Behind the tilt axis of a drone's small camera, this half-case closes the housing and keeps what's inside from moving back. Take the middle of the axis as datum, x along it and y rearward: the front half ends at y 0, 25.4 x 19.4 mm in outline, with 1.1 mm pilot holes for 1.4 mm screws at x, z (6.5, 5.9) and (-7.5, -5.9) and 1.3 mm locating holes at (6.5, -5.9) and (-7.5, 5.9). Both halves share trunnions that run in 7.8 mm bores from x ±13.1 to ±14.75 and pass a 5.4 mm servo snout at +x and the leads of servo and camera at -x, a fixed wall stands at y 10 (y 9 above z 5.2) while the case turns through 90°, the camera board's back lies at y -2 round x -4.4, and the servo ends at y 3.1; 100,000 a year.

The fixed wall decides the outside. A drum of 9.7 mm radius about the tilt axis keeps the same 0.3 mm gap at every angle, where a box would strike the wall with its corners. I mould it in ABS with a 1.2 mm wall.

Half of each trunnion ring stands on the split, 7.6 mm outside and 5.6 mm inside, so it leaves the mould straight. The two halves of a ring must match or the tilt will bind. Two 1.16 mm pegs on one diagonal therefore set the position, and the screws on the other diagonal only clamp. Their heads sink into wells in the drum, clear of the wall.

Two 1.5 mm posts reach forward to y -2 and back the camera board. A short rib ends at y 3.1 behind the servo. Closing the case thus secures both, with no more screws.

CAD program (build123d, mm):

```python
"""Camera back. Two pegs on one diagonal keep the halves of the trunnions in line, and two screws on the other close them."""

import math
from build123d import *

WALL = 1.0  # bosses and posts are rooted half of this under the drum's surface
DRAFT = math.tan(math.radians(1))
RIB_DRAFT = math.tan(math.radians(0.7))
FAR = 200  # beyond everything
CAMERA_HALF = 12.7
CAMERA_R = 9.7
LENS_X = -4.4
RING_D, RING_BORE, RING_END = 7.6, 5.6, 14.5  # camera trunnions
SERVO = (0.1, 10.3, -10.4, 3.1, 6.2)  # x from, x to, y from, y to, thickness: the 13.5 x 6.2 sub-micro size
CAMERA_SCREWS, CAMERA_PEGS = [(6.5, 5.9), (-7.5, -5.9)], [(6.5, -5.9), (-7.5, 5.9)]  # x, z
PEG_D, PEG_PLAY = 1.3, 0.14
DRUM_WALL = 1.2
SMALL = dict(pilot=1.1, hole=1.7, boss=3, sink=3.1)
SEAT_T = 1.1


def inset(points, t):
    """An anticlockwise polygon with every side moved inward by t."""
    moved = []
    for a, b, c in zip(points[-1:] + points[:-1], points, points[1:] + points[:1]):
        (ux, uy), (vx, vy) = [((p[1] - q[1]) / math.dist(p, q), (q[0] - p[0]) / math.dist(p, q)) for p, q in ((a, b), (b, c))]
        k = t / (1 + ux * vx + uy * vy)
        moved.append((b[0] + k * (ux + vx), b[1] + k * (uy + vy)))
    return moved


def both(half):
    """A whole outline from its +x half."""
    return [*half, *((-x, y) for x, y in half[::-1] if x)]


def outline_wire(points, r=0.0, corners=()):
    """A closed outline through points in space, with a radius at these of its corners."""
    wire = Wire.make_polygon(points)
    if not (r and corners):
        return wire
    face = Face(wire)
    return face.fillet_2d(r, [face.vertices().sort_by_distance(points[k])[0] for k in corners]).outer_wire()


def prism(points, *levels, r=0.0, corners=()):
    """A polygon drawn through levels (z, inset), with a radius at these of its corners."""
    return Solid.make_loft([outline_wire([(x, y, z) for x, y in inset(points, t)], r, corners) for z, t in levels], ruled=True)


def block(x0, x1, y0, y1, z0, z1):
    (x0, x1), (y0, y1), (z0, z1) = sorted((x0, x1)), sorted((y0, y1)), sorted((z0, z1))
    return Solid.make_box(x1 - x0, y1 - y0, z1 - z0, Plane((x0, y0, z0)))


def rib(x0, x1, y0, y1, root, tip, draft=RIB_DRAFT):
    """A block of these sizes at its tip, with draft from its root."""
    (x0, x1), (y0, y1) = sorted((x0, x1)), sorted((y0, y1))
    return prism([(x0, y0), (x1, y0), (x1, y1), (x0, y1)], (root, -draft * abs(tip - root)), (tip, 0))


def rod(root, tip, d, draft=RIB_DRAFT):
    """A boss or core pin between two points, d across at its tip."""
    way = Vector(tip) - Vector(root)
    plane = Plane(root, z_dir=way)
    return Solid.make_cone(d / 2 + draft * way.length, d / 2, way.length, plane) if draft else Solid.make_cylinder(d / 2, way.length, plane)


def pair(*shapes):
    """These shapes on both sides."""
    return [*shapes, *(s.mirror(Plane.YZ) for s in shapes)]


def camera_back_form(t=0.0):
    """The drum behind the tilt axis."""
    x, r = CAMERA_HALF - t, CAMERA_R - t
    drum = rod((-FAR, 0, 0), (FAR, 0, 0), 2 * r, 0) & prism(both([(x + 12 * DRAFT, -12), (x - 12 * DRAFT, 12)]), (-20, 0), (20, 0))
    drum = drum.fillet(1.5 - t, [e for e in drum.edges() if e.geom_type != GeomType.LINE])
    return drum & block(-FAR, FAR, -t, FAR, -FAR, FAR)


def endwise(x0, x1, z0, z1, root, tip, draft=RIB_DRAFT):
    """A rib or pocket that is drawn along y, of these sizes at its tip."""
    return rib(x0, x1, -z0, -z1, root, tip, draft).rotate(Axis.X, -90)


def trunnions(way):
    """Half of each trunnion ring, and the bore through both."""
    rings = pair(rod((CAMERA_HALF - 0.8, 0, 0), (RING_END, 0, 0), RING_D, 0) & block(0, FAR, 0, way * FAR, -FAR, FAR))
    return rings, pair(rod((CAMERA_HALF - 2, 0, 0), (RING_END + 1, 0, 0), RING_BORE, 0))


rings, bores = trunnions(1)
with BuildPart() as back:
    add(camera_back_form())
    add(camera_back_form(DRUM_WALL), mode=Mode.SUBTRACT)
    inside = camera_back_form(WALL / 2)
    add([*rings, *(rod((x, 12, z), (x, 0, z), d) & inside for spots, d in ((CAMERA_SCREWS, SMALL["sink"] + 2.1), (CAMERA_PEGS, 2.2)) for x, z in spots)])
    add([peg for x, z in CAMERA_PEGS for peg in (rod((x, 0, z), (x, -1.6, z), PEG_D - PEG_PLAY, 0), rod((x, -1.6, z), (x, -2, z), PEG_D - PEG_PLAY - 0.3, 0.375))])
    add([rod((LENS_X + 1.4, 12, s * 3), (LENS_X + 1.4, -2, s * 3), 1.5) & inside.fuse(block(-9, 0, -2, 1, -5, 5)) for s in (1, -1)])  # they back the camera module
    add(endwise(2, 3.1, -2, 2, 9.2, SERVO[3]))
    add([*bores, *(h for x, z in CAMERA_SCREWS for h in (rod((x, 12, z), (x, SEAT_T, z), SMALL["sink"]), rod((x, 2, z), (x, -1, z), SMALL["hole"], 0)))], mode=Mode.SUBTRACT)

result = back.part
```
